The lower half of a drone's nose bay, which carries its electronics ahead of the frame.

- Datum: middle of the front cross beam's front face. The beam is 62 mm high and 20 mm deep.
- Fixings: M4 threads in cleats inside the beam, 4.3 mm below its top and under 4.5 mm holes, 10 behind and 112 each side. M4 bolts through the beam, 42 each side, 8 up.
- Circuit board: 80 x 140 mm, from 22 ahead, underside 48 down, M3 screws at 27 and 97 ahead, 65 each side.
- Hood above: from 52 behind to 165 ahead, edge 45 up, six tapping screws. Its foam seal is 3 mm thick and works at 2 mm.
- Cameras: one hangs 143 ahead, another under the floor 58 ahead. Two spotlights in front, 10 mm studs.
- Cables: 24 mm grommets, one each side and two behind, and four of 16 mm, two behind and one above each camera.
- Load: about 1 kg of equipment at 3 g.
- High-pressure washing. 30,000 a year.

So many posts, holes and seats in one sealed shell call for a moulding. PA6-GF30 is stiff enough to carry cameras on a 2.5 mm wall.

The tub hangs in front of the beam. Its rim widens into a shelf, 43 mm up, that reaches back over the beam. The shelf stands clear of it, and two 15 mm bosses bridge the gap and take the upright screws. With the bolts through the back wall, the tub is held in two directions.

The hood's foam lies on the shelf outside an upstand 5 mm high, which holds back water that gets past. Six ears have bosses 2 mm high, which set the squeeze.

Four posts carry the board and take heat-set inserts. They are cored from below, so that they don't sink. Posts, the 15 mm bosses and the shelf meet the walls in a radius of half the wall.

Holes in shelf and floor are moulded. Those in the upright walls lie across the mould's pull and are drilled, which saves slides. A 6.4 mm hole takes a membrane vent.

Eight screw holes also open into the bay: two in the 15 mm bosses, two in the back wall and four for the cameras. They are 0.4 to 1 mm wider than their screws, so a washing jet would get in past bare heads and nuts. Each head or nut inside the bay is therefore bedded in neutral-cure silicone sealant, of the alkoxy kind, which harms neither copper nor the cameras' polycarbonate. The two nuts on the back wall are also covered with it, since water can follow their threads. A screw that is undone later needs fresh sealant.

CAD program (build123d, mm):

```python
"""Nose tub. Holds the boards. Its shelf stands on the cross beam by two bosses and carries the hood. Gasket, grommets and sealant at the screws seal the bay, and it breathes through a membrane."""

import math
from build123d import *

PITCH = {2.5: 0.45, 3: 0.5, 4: 0.7, 5: 0.8, 6: 1, 8: 1.25, 10: 1.5, 12: 1.5, 16: 1.5}  # ISO 261 threads: coarse, and from M12 fine
WALL = 2.5  # moulded housings
WALL_BLEND = WALL / 2
SEAT_BLEND = 0.5
PILOT = 2.8
FRAME_HALF = 182
BEAM_HIGH, BEAM_WIDE = 62, 20
BEAM_TOP = BEAM_HIGH / 2
CLEAT_PORTS = (52, 70)
BAY_BOLTS, LEAD_Y = 42, 14  # the tub's bolts, each side of the cross beam's middle; LEAD_Y serves only the tail's tub, which isn't built here
POST_D = 16
NOSE = dict(rim=43, tub_plan=[(0, 63), (60, 110), (98, 108), (124, 80)], tub_side=[(-20, 90), (-20, -52), (14, -76), (86, -76), (150, -10), (150, 90)],
            tub_end=[(135, 90), (135, -12), (84, -76)], hood_plan=[(-52, 126), (60, 126), (120, 106), (165, 50)],
            hood_side=[(-80, 0), (-80, 103), (25, 116), (133, 116), (190, 0)], hood_end=[(150, 0), (150, 66), (76, 116)], ears=[(-36, 133), (50, 133), (172, 36)],
            board=(22, 102, 70, -48), posts=[(27, 65), (97, 65)], vent=(78, 48))
TAIL = dict(rim=39, tub_plan=[(0, 63), (56, 107), (82, 104), (101, 70)], tub_side=[(-20, 90), (-20, -66), (40, -66), (75, -45), (134, 90)],
            tub_end=[(130, 90), (130, -6), (80, -66)], hood_plan=[(-50, 160), (0, 160), (86, 110), (104, 72)],
            hood_side=[(-80, 0), (-80, 86), (39, 65), (130, 41), (130, 0)], hood_end=[(185, 0), (185, 46), (125, 90)], ears=[(-32, 167), (46, 143), (111, 45)],
            board=(14, 83, 66, -12), posts=[(19, 58), (78, 60)], vent=(24, 0))
BAY_R, EAR_HALF = 10, 6
SEAL_FITTED = 2
SEAL_WIDE = 4.5
UPSTAND = (1.8, 5)
GROMMET_HOLE, LEAD_HOLE, VENT_HOLE = 24, 16, 6.4  # the cables' plugs pass the first two
GIMBAL_AT, SPOTLIGHT_AT, STEREO_SCREWS = (143, 14), (52, -8), (58, 22)
SPOTLIGHT_STUD = 10  # hollow; its nut passes the plug
SOCKET_NOTCH = (-19, 64)
CUT, KEEP = Mode.SUBTRACT, Mode.INTERSECT
SIDE = Plane.XZ  # outlines in x and z, drawn toward -y
Z = Vector(0, 0, 1)
BOTH = (-1, 1)


def tan(degrees):
    return math.tan(math.radians(degrees))


def spot(place, *point):
    """Where a point of a placed piece lies."""
    return (place * Pos(*point)).position


def way(place, direction):
    """Where a direction of a placed piece points."""
    return spot(place, *direction) - place.position


def rect(x0, x1, y0, y1, r=0):
    return [(x0, y0, r), (x1, y0, r), (x1, y1, r), (x0, y1, r)]


def mirrored(half):
    """The whole of an outline that is symmetric about its first axis."""
    return [*half, *((p[0], -p[1], *p[2:]) for p in reversed(half))]


def inset(corners, by):
    """The outline moved inward; its corner radii follow."""
    points = [Vector(p[0], p[1]) for p in corners]
    turn = math.copysign(1, sum(a.cross(b).Z for a, b in zip(points, points[1:] + points[:1])))
    moved = []
    for k, p in enumerate(points):
        a, b = (p - points[k - 1]).normalized(), (points[(k + 1) % len(points)] - p).normalized()
        q = p + Z.cross(a + b) * (turn * by / (1 + a.dot(b)))
        r = corners[k][2] if len(corners[k]) > 2 else 0
        moved.append((q.X, q.Y, r and max(r - by * turn * math.copysign(1, a.cross(b).Z), 0.4)))
    return moved


def outline(corners, plane=Plane.XY):
    """A sketch through corners (x, y) or (x, y, radius)."""
    with BuildSketch(plane) as sketch:
        with BuildLine():
            Polyline(*[p[:2] for p in corners], close=True)
        make_face()
        for x, y, r in (p for p in corners if len(p) > 2 and p[2]):
            fillet(sketch.vertices().sort_by_distance((x, y, 0))[0], r)
    return sketch.sketch


def prism(corners, z0, z1, draft=0, mode=Mode.ADD, plane=Plane.XY):
    """Extrudes the outline from z0 to z1; it narrows on the way by the draft angle."""
    base = outline(corners, plane.offset(z0))
    if draft:
        loft([base, outline(inset(corners, abs(z1 - z0) * tan(draft)), plane.offset(z1))], ruled=True, mode=mode)
    else:
        extrude(base, amount=z1 - z0, dir=plane.z_dir, mode=mode)


def turned(profile, mode=Mode.ADD, plane=Plane.XY, at=(0, 0)):
    """Revolves a profile of (r, z) about the plane's normal."""
    origin = plane.from_local_coords((*at, 0))
    revolve(outline(profile, Plane(origin, plane.x_dir, -plane.y_dir)), Axis(origin, plane.z_dir), mode=mode)


def post(at, d, z0, z1, draft=0, mode=Mode.ADD, plane=Plane.XY):
    """A round boss or hole of diameter d at z0, which narrows toward z1 by the draft angle."""
    turned([(0, z0), (d / 2, z0), (d / 2 - abs(z1 - z0) * tan(draft), z1), (0, z1)], mode, plane, at)


def hole(at, along, d, depth, kind="drill", deep=None):
    """A drilled, reamed or tapped hole; deep is the length of a blind thread."""
    return dict(at=Vector(at), along=Vector(along), d=d, depth=depth, kind=kind, deep=deep)


def drill(holes):
    for h in holes:
        r, depth = h["d"] / 2, h["depth"]
        core = r - PITCH[h["d"]] / 2 if h["kind"] == "tap" else r
        mouth = [(r + 0.4, 0), (r, 0.4)] if h["kind"] == "ream" else [(r, 0)]
        wall = [(r, h["deep"]), (core, h["deep"]), (core, depth)] if h["deep"] else [(r, depth)]
        turned([(0, 0), *mouth, *wall, (0, depth + 0.6 * core)], CUT, Plane(h["at"], z_dir=h["along"]))


def rounded_block(radius, wall, *views):
    """A convex body from its outlines in two or three views, all edges rounded; with a wall, the room inside it."""
    with BuildPart() as block:
        for k, (corners, plane, *span) in enumerate(views):
            prism(inset(corners, radius), *(span or (-1000, 1000)), mode=KEEP if k else Mode.ADD, plane=plane)
        offset(amount=radius - wall, kind=Kind.ARC)
    return block.part


def blend(builder, radius):
    """Rounds the corners that the last feature has made."""
    fillet(builder.edges(Select.NEW), radius)


def end_view(half):
    """The whole of an outline that is symmetric about its second axis."""
    return [*half, *((-p[0], *p[1:]) for p in reversed(half))]


SHELF_SCREWS = [(-BEAM_WIDE / 2, s * (FRAME_HALF - CLEAT_PORTS[1])) for s in BOTH]
TUB_DRAFT = 1


def tub_body(bay, wall):
    plan = inset(mirrored(bay["tub_plan"]), -(bay["rim"] + 30 - BEAM_TOP) * tan(TUB_DRAFT))
    return rounded_block(BAY_R, wall, (plan, Plane.XY, bay["rim"] + 30, -100, TUB_DRAFT), (bay["tub_side"], SIDE), (end_view(bay["tub_end"]), Plane.YZ))


def socket_notch():
    return rect(-100, SOCKET_NOTCH[0], -SOCKET_NOTCH[1], SOCKET_NOTCH[1], 5)


def shelf_outline(bay):
    x, y = SOCKET_NOTCH
    notch = [(x, y, 5), (bay["hood_plan"][0][0], y, 1)] if bay is TAIL else []
    return mirrored([*notch, *((x, y, BAY_R) for x, y in bay["hood_plan"])])


def ear_outline(x, y):
    """A lug on the rim, at the side or at the end."""
    h, out = EAR_HALF, math.copysign(EAR_HALF, y)
    return rect(x - 2 * h, x + h, y - h, y + h, 4) if abs(y) < 100 else rect(x - h, x + h, *sorted((y - 3 * out, y + out)), 4)


def tub_wall(bay, k, part, z, side=1):
    """A place on the outside of the tub's upright wall from corner k - 1 to corner k of its plan; z points outward."""
    plan = mirrored(bay["tub_plan"])
    a, b = (Vector(p[0], side * p[1]) for p in (plan[k - 1], plan[k]))
    out = Z.cross(b - a).normalized() * side
    at = a + (b - a) * part - out * (BEAM_TOP - z) * tan(TUB_DRAFT) + Z * z
    return Location(Plane(at, Z.cross(out), out - Z * tan(TUB_DRAFT)))


def back_wall(bay, y, z):
    return tub_wall(bay, 0, 0.5 + y / (2 * bay["tub_plan"][0][1]), z)


SPOTLIGHTS = [tub_wall(NOSE, 4, 0.5 + s * SPOTLIGHT_AT[0] / (2 * NOSE["tub_plan"][3][1]), SPOTLIGHT_AT[1]) for s in BOTH]


def grommets(bay):
    """Toward the right and left arm, then under the cross beam."""
    return [*(tub_wall(bay, 1, 0.55, 0, s) for s in BOTH), *(back_wall(bay, s * 34, -44) for s in BOTH)]


NOSE_LEADS = [back_wall(NOSE, s * 10.5, -42) for s in BOTH]  # from the rear load cell, and from the tank


def tub_holes(bay):
    places = [*((p, GROMMET_HOLE) for p in grommets(bay)), *((back_wall(bay, s * BAY_BOLTS, 8), 5) for s in BOTH), *((p, SPOTLIGHT_STUD + 0.5) for p in SPOTLIGHTS if bay is NOSE),
              *((p, LEAD_HOLE) for p in NOSE_LEADS if bay is NOSE), *((back_wall(bay, s * LEAD_Y, 0), POST_D + 2) for s in BOTH if bay is TAIL)]
    return [hole(spot(p, 0, 0, 0.1), way(p, -Z), d, WALL + 1) for p, d in places]


GIMBAL_SCREWS = [(GIMBAL_AT[0], s * 14) for s in BOTH]


def tub_openings(bay):
    """Moulded holes: place, diameter, and the underside of the wall that they pass."""
    shelf, floor = bay["rim"] - WALL, bay["tub_end"][-1][1]
    holes = [*((at, 4.8, BEAM_TOP) for at in SHELF_SCREWS), (bay["vent"], VENT_HOLE, floor)]
    if bay is NOSE:
        holes += [*((at, 3.4, shelf) for at in GIMBAL_SCREWS), ((GIMBAL_AT[0], 0), LEAD_HOLE, shelf),
                  *(((STEREO_SCREWS[0], s * STEREO_SCREWS[1]), 4.5, floor) for s in BOTH), ((STEREO_SCREWS[0], 0), LEAD_HOLE, floor)]
    return holes


bay = NOSE
drilled = True

rim, board_z = bay["rim"], bay["board"][3]
with BuildPart() as tub:
    add(tub_body(bay, 0))
    split(bisect_by=Plane.XY.offset(rim - 1), keep=Keep.BOTTOM)
    with BuildPart() as shelf:
        prism([(x, y, BAY_R) for x, y in mirrored(bay["hood_plan"])], rim - WALL, rim)
        with BuildPart():
            prism(inset(shelf_outline(bay), SEAL_WIDE + 0.2), rim - 1, rim + UPSTAND[1], 1.5)
            prism(inset(shelf_outline(bay), SEAL_WIDE + 0.2 + UPSTAND[0]), rim - 1, rim + UPSTAND[1], -1.5, CUT)
        blend(shelf, SEAT_BLEND)
        for at in mirrored(bay["ears"]):
            prism(ear_outline(*at), rim - WALL, rim)
            post(at, 7, rim - 1, rim - 5.5, 1)
            post(at, 7, rim, rim + SEAL_FITTED, 1)
            post(at, PILOT, rim + SEAL_FITTED, rim - 5.5, mode=CUT)
        for at in SHELF_SCREWS:
            post(at, 15, rim - 1, BEAM_TOP, 2)
            blend(shelf, WALL_BLEND)
            post(at, 10, rim, BEAM_TOP + WALL, 2, CUT)
        if bay is TAIL:
            prism(socket_notch(), 0, 100, mode=CUT)
    blend(tub, WALL_BLEND)
    with BuildPart(mode=CUT) as room:
        add(tub_body(bay, WALL))
        for at in mirrored(bay["posts"]):
            post(at, 7, board_z, -100, -1.5, CUT)
            blend(room, WALL_BLEND)
    for at in mirrored(bay["posts"]):
        post(at, 3.2, board_z - 13, -100, -1.5, CUT)  # the posts are cored from below
        post(at, 4, board_z, board_z - 9, mode=CUT)  # for M3 heat-set inserts
    for at, d, z in tub_openings(bay):
        post(at, d, z, z + WALL, mode=CUT)
    if drilled:
        drill(tub_holes(bay))

result = tub.part
```
